Design the piece that holds a small servo motor in line with a strain wave reducer, inside a robot's forearm.

- Forearm frame: a 64 mm bore, 20.5 mm deep, open to the reducer's face.
- Reducer: spigot 48 mm across and 3 mm high, with a 0.3 mm chamfer at its end; four M3 threads at (±24, ±15) mm from the axis.
- Motor: 40 mm square flange with its sides along x and y, pilot 30 x 3 mm, two M4 holes opposite each other on a 46 mm circle, at 135° and 315° from x as seen from the motor. Its shaft has a seal.
- The reducer's hub reaches 8 mm behind the reducer's face. It must rest on the motor shaft's shoulder, which stands 6 mm out from the motor's face.
- The motor's reaction is 0.7 N·m at peak.
- Grease must not pass from the reducer to the motor or into the forearm.
- 1,500 pieces a year.

Three neighbours must share one axis, which makes this a turned part in 6061. Outside it fits the frame's 64 mm bore; inside it has a 48 mm seat for the reducer and a 30 mm bore for the motor.

The thickness follows from the hub: 8 mm behind the reducer's face plus 6 mm to the shaft's shoulder gives 14 mm.

Each seat begins with a step for an O-ring: 1.9 mm deep for a 1.5 mm cord at the reducer, 1.3 mm deep for a 1 mm cord at the motor. Less the chamfer on the reducer's spigot, the pilots still centre over 0.8 and 1.7 mm.

The four M3 screws pass outside the reducer's ring step, with at least 1.1 mm of metal between, so they open no path for grease. The M4 threads for the motor are blind, 7 mm deep, for the same reason. Round the hub the 30 mm bore stays open to the motor's face; there only the motor's shaft seal keeps the grease out, so the motor must be ordered with it. Chamfers of 0.5 mm on the outside lead the part into the frame.

The model, in FreeCAD:

```python
"""Elbow adapter."""

import math

import FreeCAD as App
import Part
from FreeCAD import Vector

PITCH = {3: 0.5, 4: 0.7, 5: 0.8, 6: 1, 8: 1.25}  # ISO metric coarse
CLEAR = {3: 3.4, 4: 4.5, 5: 5.5, 6: 6.6, 8: 9}  # ISO 273 medium
LEAD_IN = 0.5
MOTOR_150 = dict(side=40, length=88, brake=0, pilot=30, circle=46, holes=(45, 225), shaft=8, shoulder=11, key=3, key_out=1.2, tap=3, washer=12)
UNIT_17 = dict(ratio=50, od=80, flange=7, circle=72, turn=0, spigot=48, pitch=43.2, housing=63, top=25, output=48, length=29, out_circle=36, out_screw=4, cup=17.5, hub=18)
SEAT_DEPTH = 3.3
RING_SQUEEZED = 1.2
RING_ROOM = 1.9
ADAPTER_D, ADAPTER_T, ADAPTER_SCREWS = 64, 14, [(i * 24, k * 15) for i in (-1, 1) for k in (-1, 1)]


def polar(radius, angle, centre=(0, 0)):
    return centre[0] + radius * math.cos(math.radians(angle)), centre[1] + radius * math.sin(math.radians(angle))


def drilled(shape, point, z, d, depth):
    return shape.cut(Part.makeCylinder(d / 2, depth, Vector(point[0], point[1], z - depth)))


def tapped(shape, point, z, size, depth):
    """A blind thread; the tap drill goes three pitches deeper."""
    shape = drilled(shape, point, z, size, depth)
    return drilled(shape, point, z, size - PITCH[size], depth + 3 * PITCH[size])


def chamfered(profile):
    """The corners of a turned profile of (r, z) or (r, z, chamfer)."""
    corners = []
    for before, point, after in zip(profile[-1:] + profile[:-1], profile, profile[1:] + profile[:1]):
        for other in (before, after) if len(point) > 2 else ():
            share = point[2] / math.dist(point[:2], other[:2])
            corners.append(tuple(p + (o - p) * share for p, o in zip(point[:2], other[:2])))
        if len(point) == 2:
            corners.append(point)
    return corners


def half_section(profile):
    points = [Vector(r, 0, z) for r, z in chamfered(profile)]
    return Part.Face(Part.makePolygon(points + points[:1]))


def motor_holes(motor, centre=(0, 0), turn=0):
    return [polar(motor["circle"] / 2, a + turn, centre) for a in motor["holes"]]


MOTOR_RING_CORD, MOTOR_RING_ROOM = 1, 1.3
ADAPTER_PROFILE = [
    (UNIT_17["spigot"] / 2 + RING_SQUEEZED, 0, 0.3), (ADAPTER_D / 2 - 0.01, 0, LEAD_IN), (ADAPTER_D / 2 - 0.01, ADAPTER_T, LEAD_IN),
    (MOTOR_150["pilot"] / 2 + 0.8 * MOTOR_RING_CORD, ADAPTER_T, 0.2), (MOTOR_150["pilot"] / 2 + 0.8 * MOTOR_RING_CORD, ADAPTER_T - MOTOR_RING_ROOM),
    (MOTOR_150["pilot"] / 2, ADAPTER_T - MOTOR_RING_ROOM), (MOTOR_150["pilot"] / 2, SEAT_DEPTH), (UNIT_17["spigot"] / 2, SEAT_DEPTH),
    (UNIT_17["spigot"] / 2, RING_ROOM), (UNIT_17["spigot"] / 2 + RING_SQUEEZED, RING_ROOM)]


def make_elbow_adapter():
    """Centres motor, reducer and frame on one another."""
    adapter = half_section(ADAPTER_PROFILE).revolve(Vector(0, 0, 0), Vector(0, 0, 1), 360)
    for point in ADAPTER_SCREWS:
        adapter = drilled(adapter, point, ADAPTER_T, CLEAR[3], ADAPTER_T)
    for point in motor_holes(MOTOR_150, turn=90):
        adapter = tapped(adapter, point, ADAPTER_T, 4, 7)
    return adapter


result = make_elbow_adapter()
Part.show(result)
```
